We need the piece that joins a robot arm's elbow to its forearm tube. The elbow axis is z, from the seat of the elbow's reducer; x points to the forearm.

The joint's output flange is 109.9 across and ends at z 35. It has twelve radial M4 threads at z 27 and, midway between two, a 3 mm dowel at y 51, standing 4 mm out. The joint's housing ends at z 19. A rubber band from z 18.8 to 34 covers the screws and seals against the housing; it sits on a 117 land, 14 mm wide from z 20.

The forearm tube is 78 outside and 72 inside. Its line leaves the elbow axis at z 84, leaning 3.5° away from the flange, and the tube starts 78 mm out along it. Four M3 screws pass its wall 11 mm from that end, 45° off y.

A few wires must turn from the joint's centre into the tube. The elbow holds 60 N·m and peaks at 204. Splashes; sixty a year.

The part is a closed drum with a leaning neck, hollow throughout for the wires. At sixty a year a cored sand casting in A356 suits it; a turned and welded version would need the neck's 3.5° held through the weld.

The drum is 122 across with a 4.5 mm wall, closed at z 128 with an 8 mm outer radius. That leaves the wires a wide room to turn in. The open end is machined: a 110 bore for the flange, a 9 mm thick shoulder behind it, the 117 band land, and twelve countersunk holes.

The neck is 78 outside, flush with the tube. Its last 22 mm is turned down to 71.9, which leaves 0.05 mm of glue all round. The bore there is 60, so about 6 mm of wall takes the M3 threads. This is the slimmest section: 204,000 N·mm over 18,800 mm³ gives 11 MPa, well within a sand casting's strength.

The neck meets the outside of the drum in a 4 mm radius all round, close to the drum's wall thickness. In a sharp corner there, the casting could tear as it cools and a crack could start under load.

The part in CadQuery (millimetres):

```python
"""Elbow drum."""

from math import cos, hypot, radians, sin
import cadquery as cq

D, WALL = 122, 4.5
SCREW, RADIAL = 4, 12
BAND_D, BAND_W = 117, 14
FLANGE_D, FLANGE_TOP = 110, 35
NECK_D, NECK = 94, 9
PORT_Z = 20
GLUE_GAP = 0.05
LEAD_IN = 0.6
DOWEL = 3
TUBE_D, TUBE_WALL, TUBE_START = 78, 3, 78
TUBE_SCREW, TUBE_SCREWS = 3, 4
SPIGOT, SPIGOT_WALL, COVE_R = 22, 6, 2  # the castings' ends inside the tubes, and their inside corners
DRUM_NECK_Z, DRUM_END_Z, DRUM_R = 84, 128, 8  # the forearm's drum at the elbow
NECK_R = 4  # in the outside corner between drum and neck
FORE_TILT = 3.5  # the forearm leans outward, so that the wrist folds past the shoulder
CLEAR = {2: 2.4, 3: 3.4, 4: 4.5, 5: 5.5, 6: 6.6, 8: 9}

TILT = radians(FORE_TILT)
# Along the forearm's tube, from the joint's axis
DRUM_NECK_AT = cq.Plane(
    origin=(0, 0, DRUM_NECK_Z), xDir=(sin(TILT), 0, -cos(TILT)), normal=(cos(TILT), 0, sin(TILT)))


def spaced(count, first=0):
    return [first + 360 * k / count for k in range(count)]


def turned(points):
    """A solid turned about Z from its (r, z) corners."""
    return cq.Workplane("XZ").polyline(points).close().revolve(360, (0, 0), (0, 1))


def upright(d, bottom, top):
    plane = cq.Plane(origin=(0, 0, bottom), xDir=(-1, 0, 0), normal=(0, 0, 1))
    return cq.Workplane(plane).circle(d / 2).extrude(top - bottom)


def branch(d, length):
    return cq.Workplane(DRUM_NECK_AT).circle(d / 2).extrude(length)


def on_seam(edge):
    """The outside seam in which the neck leaves the drum and its rounded end."""
    for t in (0.2, 0.5, 0.8):
        p = edge.positionAt(t)
        q = DRUM_NECK_AT.toLocalCoords(p)
        if hypot(p.x, p.y) >= D / 2 + 0.01 or abs(hypot(q.x, q.y) - TUBE_D / 2) >= 0.01:
            return False
    return True


# The drum's skin
drum = (
    upright(D, PORT_Z, DRUM_END_Z)
    .faces(">Z").edges().fillet(DRUM_R)
    .union(branch(TUBE_D, TUBE_START + SPIGOT))
    .edges().filter(on_seam).fillet(NECK_R)
)

# The cored room
spigot_bore = TUBE_D - 2 * TUBE_WALL - 2 * SPIGOT_WALL
room = (
    upright(D - 2 * WALL, FLANGE_TOP + NECK, DRUM_END_Z - WALL)
    .faces(">Z").edges().fillet(DRUM_R - WALL)
    .faces("<Z").edges().fillet(COVE_R)
    .union(branch(spigot_bore, TUBE_START + SPIGOT + 5))
)
drum = drum.cut(room)

# The bore that takes an output flange, and the neck behind its shoulder
r = FLANGE_D / 2
drum = drum.cut(turned([
    (0, PORT_Z), (r + LEAD_IN, PORT_Z), (r, PORT_Z + LEAD_IN), (r, FLANGE_TOP), (NECK_D / 2, FLANGE_TOP),
    (NECK_D / 2, FLANGE_TOP + NECK + 1), (0, FLANGE_TOP + NECK + 1)]))
drum = drum.cut(turned([
    (BAND_D / 2, PORT_Z), (D / 2 + 1, PORT_Z), (D / 2 + 1, PORT_Z + BAND_W), (BAND_D / 2, PORT_Z + BAND_W)]))

# Each countersink takes an ISO 10642 head
head, hole = 1.12 * SCREW, CLEAR[SCREW] / 2
face = BAND_D / 2
countersink = (
    cq.Workplane("XZ", origin=(0, 0, PORT_Z + BAND_W / 2))
    .polyline([
        (face + 0.5, 0), (face + 0.5, head + 0.5), (face + hole - head, hole), (face - 6, hole), (face - 6, 0)])
    .close()
    .revolve(360, (0, 0), (1, 0))
)
for angle in spaced(RADIAL, 180 / RADIAL):
    drum = drum.cut(countersink.rotate((0, 0, 0), (0, 0, 1), angle))

drum = drum.cut(
    cq.Workplane("XY", origin=(0, (FLANGE_D + NECK_D) / 4, FLANGE_TOP))
    .circle((DOWEL + 0.1) / 2)
    .extrude(NECK + 2)
)

# The step on which a tube is bonded and screwed
r = (TUBE_D - 2 * TUBE_WALL - 2 * GLUE_GAP) / 2
end = TUBE_START + SPIGOT
step = turned([
    (r, TUBE_START), (TUBE_D / 2 + 1, TUBE_START), (TUBE_D / 2 + 1, end), (r - LEAD_IN, end), (r, end - LEAD_IN)])
drum = drum.cut(cq.Workplane(obj=step.val().moved(DRUM_NECK_AT.location)))

depth = TUBE_WALL + SPIGOT_WALL + 2
screw = (
    cq.Workplane("YZ", origin=(TUBE_D / 2 - depth, 0, TUBE_START + SPIGOT / 2))
    .circle(TUBE_SCREW / 2)
    .extrude(depth)
)
for angle in spaced(TUBE_SCREWS, 180 / TUBE_SCREWS):
    tool = screw.rotate((0, 0, 0), (0, 0, 1), angle)
    drum = drum.cut(cq.Workplane(obj=tool.val().moved(DRUM_NECK_AT.location)))

result = drum
```
